We need a stand for the three supply connections at the foot of a hydraulic arm's pedestal, outdoors. It rises from the steel base plate, whose top is the datum.

On one vertical line it carries:
- at 55 mm, a quick coupler with a 27 mm hexagon and a 34 mm sleeve;
- at 105 mm, a screwed union with a 24 mm hexagon;
- at 150 mm, an M16 x 1.5 panel connector with a 20 mm flange, which screws into the stand itself.

Coupler and union each have an M18 stem that reaches 30 mm back from the front face. A 7 mm nut goes on it from behind, and the hose's nut needs the last 10 mm. Somebody will pull on a hose sooner or later: allow 500 N at 105 mm, square to the face. Thirty a year.

The stems set the thickness. Of their 30 mm, the hose nut takes 10 and the back nut 7, which leaves 13 for the plate. I use 9.5 mm S355, with 3.5 mm to spare. It also gives the M16 x 1.5 connector six full threads, so that hole is tapped and needs no nut.

The plate is 76 mm wide and 175 mm high. A 500 N pull at 105 mm bends its foot with 52 N m, and 52,500 / (76 × 9.5² / 6) is about 46 MPa. The two stem holes are 19 mm, so the M18 threads pass freely. Above the connector's hole 17 mm of plate remains.

It is a flat blank, laser cut with its holes, then tapped. The square lower edge is welded to the base plate, and the top corners are rounded to 15 mm because people work beside them. It is painted together with the pedestal.

The model, in build123d:

```python
"""Coupler plate, drawn lying flat: heights above the base plate's top run along y, the thickness along z."""

from build123d import *

T10 = 9.53
COUPLER_PLATE = (76, 175)
COUPLER_HEIGHTS, COUPLER_THREAD, SOCKET_HEIGHT, SOCKET_THREAD = (55, 105), 18, 150, 16

with BuildPart() as plate:
    with BuildSketch() as sketch:
        Rectangle(*COUPLER_PLATE, align=(Align.CENTER, Align.MIN))
        fillet(sketch.vertices().group_by(Axis.Y)[-1], 15)
        with Locations(*[(0, z) for z in COUPLER_HEIGHTS]):
            Circle(COUPLER_THREAD / 2 + 0.5, mode=Mode.SUBTRACT)
        with Locations((0, SOCKET_HEIGHT)):
            Circle(SOCKET_THREAD / 2, mode=Mode.SUBTRACT)
    extrude(amount=T10)

result = plate.part
```
